A gym press stands on two floor rails, joined at the front by a cross member in three lengths; this is the middle one. Measured from the machine's centreline, it runs to ±285 mm, where it is welded to wings 130 mm deep and 65 mm high that sweep forward at 13°. The rails support the wings at ±652 mm, and at ±484 mm each wing carries a side frame that brings down 2.4 kN. The seat post's foot plate is screwed on top with two M10 screws at ±65 mm, 14 mm behind the member's own centreline, and brings 1.5 kN. There is no access from below or inside. Yearly need: 300.

The wings settle the outline: the same 130 x 65 mm section lets the corners meet wall to wall. The 13° sweep is shared equally, so each end is sawn at 6.5° and both cut faces have the same size. The tube is 570 mm long on its centreline, and its rear edge is the longer.

Bending is worst under the seat post. The side frames add 2.4 kN x 168 mm and the seat 0.75 kN x 652 mm, together 0.89 kN·m. Over 25 cm³ that is about 35 MPa with a 3 mm wall. The tube is S355.

The only other work is two 18 mm holes in the top wall for round M10 weld nuts, because a loose nut could not be held inside. Their 2 mm bevels let the weld be dressed flush under the foot plate.

The model, in CadQuery:

```python
"""Front middle.

The origin is on the tube's axis at its left end, 285 mm left of the machine's centreline.
X points right, Y rearward and Z up.
"""

import cadquery as cq
from math import cos, radians, sin, tan

WALL, TUBE_R = 3, 6
WIDE, DEEP = 130, 65  # front cross member, legs and head beams
WELD_BEVEL = 2
WELD_NUT_D = 18  # M10; a jig holds it flush in the wall, and its weld is dressed
POST_BOLTS = [(65, 0), (-65, 0)]
CONVERGE, SIDE_OFFSET = 33, 512
LEG_FOOT = 100  # rearward, in the side's own frame

SWEEP, MIDDLE_HALF = 13, 285
LEG_X = SIDE_OFFSET * cos(radians(CONVERGE)) + LEG_FOOT * sin(radians(CONVERGE))
LEG_Y = LEG_FOOT * cos(radians(CONVERGE)) - SIDE_OFFSET * sin(radians(CONVERGE))
FRONT_Y = LEG_Y + (LEG_X - MIDDLE_HALF) * tan(radians(SWEEP))
FRONT_MIDDLE = (WIDE, DEEP, 2 * MIDDLE_HALF, -SWEEP / 2, SWEEP / 2)
POST_FOOT = -135  # rearward
FRONT_MIDDLE_NUTS = [(MIDDLE_HALF + x, POST_FOOT - FRONT_Y) for x, _ in POST_BOLTS]


def bar(length, w, h, r):
    return cq.Workplane("XY").box(length, w, h).edges("|X").fillet(r)


def box_section(length, w, h, wall=WALL):
    return bar(length, w, h, TUBE_R).cut(bar(length, w - 2 * wall, h - 2 * wall, TUBE_R - wall))


w, h, length, start, end = FRONT_MIDDLE  # box tube along X, w along Y, and its two mitres
nuts = FRONT_MIDDLE_NUTS

# Plan of the mitred length, wider and taller than the tube
start_x = w * tan(radians(start))
end_x = w * tan(radians(end))
mitres = (
    cq.Workplane("XY")
    .polyline([
        (-start_x, -w),
        (length - end_x, -w),
        (length + end_x, w),
        (start_x, w),
    ])
    .close()
    .extrude(h, both=True)
)

result = (
    box_section(length + 2 * w, w, h)
    .translate((length / 2, 0, 0))
    .intersect(mitres)
    .copyWorkplane(cq.Workplane("XY", origin=(0, 0, h / 2)))
    .pushPoints(nuts)
    .cskHole(WELD_NUT_D, WELD_NUT_D + 2 * WELD_BEVEL, 90, depth=2 * WALL)
)
```
